Please design the toothed wheel that drives a steel-corded rubber track on a slow indoor robot.

The track has a pitch of 56 mm along its cords, which lie 7 mm under its inner face. Its pockets are 22 mm long, 18 mm wide and 14 mm deep, midway between two guide ribs that stand 20 mm apart. The track's inner face should run at a radius of 100 mm.

The wheel goes on a hub with a 50 mm pilot and a 90 mm flange, which has six M8 threads on a 72 mm circle. Peak torque is 210 N m. Expect grit, damp and frequent reversing. We build 60 a year.

Twelve teeth suit the given radius: 12 × 56 / 2π = 107 mm at the cords, which is the 100 mm face plus 7. The track rests on the 200 mm root circle between the teeth.

The wheel is flat, so it is laser-cut from 15 mm S355; only the bolt holes are drilled. That thickness leaves 1.5 mm each side in the pockets and 2.5 mm to the ribs.

Each tooth stands 12 mm high in the 14 mm pocket. It is about 17.8 mm wide at the root circle and 11 mm at the tip, so it enters with room to spare. If one tooth takes the whole peak, 210 / 0.107 = 1,960 N acting 7 mm up bends its root with 17 N/mm².

Six 42 mm holes save weight. They start at the edge of the hub's flange, between the bolts, and leave 13 mm under the teeth.

CAD program (FreeCAD, mm):

```python
"""Sprocket."""

import math
import FreeCAD as App
import Part
from FreeCAD import Vector


def polar(r, angle):
    return r * math.cos(math.radians(angle)), r * math.sin(math.radians(angle))


def ring(d, count, start=0):
    """Evenly spaced points on a bolt circle."""
    return [polar(d / 2, start + 360 * k / count) for k in range(count)]


CLEAR = {3: 3.4, 4: 4.5, 5: 5.5, 6: 6.6, 8: 9, 10: 11, 12: 13.5}
TRACK_PITCH = 56
CORD_DEPTH = 7
TEETH, TOOTH_H, SPROCKET_T = 12, 12, 15  # the teeth reach 5 past the cords
WHEEL_D = round(TEETH * TRACK_PITCH / math.pi - 2 * CORD_DEPTH)
HUB_PILOT = 50
SPROCKET_BOLTS = ring(72, 6)


def holes(d, points):
    return [Part.makeCylinder(d / 2, SPROCKET_T, Vector(x, y, 0)) for x, y in points]


r = WHEEL_D / 2

# One tooth, with its two tip corners rounded
corners = [(r - 4, -10), (r + TOOTH_H, -5.5), (r + TOOTH_H, 5.5), (r - 4, 10)]
points = [Vector(x, y, 0) for x, y in corners]
tooth = Part.Face(Part.makePolygon(points + points[:1])).extrude(Vector(0, 0, SPROCKET_T))
tips = [e for e in tooth.Edges
        if e.CenterOfMass.x > r and abs(e.CenterOfMass.z - SPROCKET_T / 2) < 0.01]
tooth = tooth.makeFillet(2, tips)

teeth = [tooth.rotated(Vector(0, 0, 0), Vector(0, 0, 1), 360 * k / TEETH) for k in range(TEETH)]
wheel = Part.makeCylinder(r, SPROCKET_T).multiFuse(teeth).removeSplitter()

cutters = holes(2 * 21, ring(2 * 66, 6, 30))
cutters += holes(HUB_PILOT + 0.3, [(0, 0)])
cutters += holes(CLEAR[8], SPROCKET_BOLTS)

result = wheel.cut(cutters)
Part.show(result)
```
